When the power fails, firefighters in gloves aim a water monitor by turning its gear shafts by hand. We need the wheel for that, 200 a year. It sits on a 12 mm shaft with a 4 × 4 × 14 mm parallel key, between the face of a spacer bush and a nut with its washer, 32 mm apart. Measured from the bush's face, a motor housing that reaches behind the wheel ends 35 mm back, and a round boss of 32 mm ends 5 mm back. The shaft needs about 4.3 N·m. While there is power, the motor turns it, and the wheel with it, at up to 125 rpm. The wheel stays outdoors all year.

A gloved hand needs a thick rim and room behind it. The rim is 22 mm round on a wheel 160 mm across, so 4.3 N·m takes 4.3 / 0.069 = 62 N at its centre. Its middle plane lies 20 mm in front of the bush, which leaves 44 mm between rim and motor housing for the fingers.

Rim, web, three spokes and hub make a natural casting, in A356, which pours well and stands the weather. The parting runs through the rim's middle plane. The flat spokes, 26 mm wide and 10 thick there, narrow toward both faces, and the 32 mm hub tapers both ways, so the pattern draws without cores. Afterwards the hub is faced to 32 mm, bored to 12 and broached for the key. The key's load is 4.3 / 0.006 = 717 N, about 48 MPa on its flat side.

Under power, open spokes would be a danger: they would turn twice a second, 50 mm in front of the motor housing, and could catch a hand or a sleeve. So a web 5 mm thick in the middle plane closes the three gaps between the spokes; it draws with the rest, and the rim stands 8.5 mm beyond it on either side for fingers and thumb to hold. And as the power may come back, the drives must be switched off before anyone takes hold of the rim.

The model, in CadQuery:

```python
"""Handwheel: z runs from the bush toward the nut, from the rim's middle plane; the bush's face is at z = -20."""

from math import hypot
import cadquery as cq

HANDWHEEL_D = 160
RIM_D = 22
HUB_D = 32
HUB_FROM = -20
HUB_TO = 12
SPOKE_W = 26
SPOKE_T = 10
SPOKES = 3
WEB_T = 5
SHAFT_R = 6
SHAFT_KEY = (4, 14)


def key_depth(key):
    return key[0] / 2 + 0.5


def keyway_to(key, bore_r):
    return bore_r + key[0] - key_depth(key) + 0.3


def toward(start, end, distance):
    """The point at a distance from start on the line to end."""
    x, y = end[0] - start[0], end[1] - start[1]
    length = hypot(x, y)
    return (start[0] + x * distance / length, start[1] + y * distance / length)


def spoked_wheel():
    """The handwheel's rim, web and spokes as cast, parted in their middle plane."""
    rim_r = (HANDWHEEL_D - RIM_D) / 2
    spoke = (
        cq.Workplane("XY")
        .rect(rim_r - 2, SPOKE_W, centered=(False, True))
        .extrude(SPOKE_T / 2, both=True, taper=20)
    )
    rim = cq.Workplane("XZ").moveTo(rim_r, 0).circle(RIM_D / 2).revolve(360, (0, 0, 0), (0, 1, 0))
    web = cq.Workplane("XY").circle(rim_r).extrude(WEB_T / 2, both=True)  # web, closes the gaps between the spokes, which could catch a hand under power
    wheel = rim.union(web)
    for k in range(SPOKES):
        wheel = wheel.union(spoke.rotate((0, 0, 0), (0, 0, 1), 360 * k / SPOKES))
    return wheel


HUB_MIDDLE = (HUB_D / 2 + 0.7, 0)
HUB = [
    (SHAFT_R + 0.5, HUB_FROM),
    (HUB_D / 2 - 1, HUB_FROM),
    toward((HUB_D / 2, HUB_FROM), HUB_MIDDLE, 1),
    HUB_MIDDLE,
    toward((HUB_D / 2, HUB_TO), HUB_MIDDLE, 1),
    (HUB_D / 2 - 1, HUB_TO),
    (SHAFT_R + 0.5, HUB_TO),
    (SHAFT_R, HUB_TO - 0.5),
    (SHAFT_R, HUB_FROM + 0.5),
]

hub = cq.Workplane("XZ").polyline(HUB).close().revolve(360, (0, 0, 0), (0, 1, 0))
opening = cq.Workplane("XY").circle(HUB_D / 2 - 2).extrude(30, both=True)
keyway = cq.Workplane("XY").box(keyway_to(SHAFT_KEY, SHAFT_R), SHAFT_KEY[0], 60, centered=(False, True, True))

result = spoked_wheel().cut(opening).union(hub).cut(keyway)
```
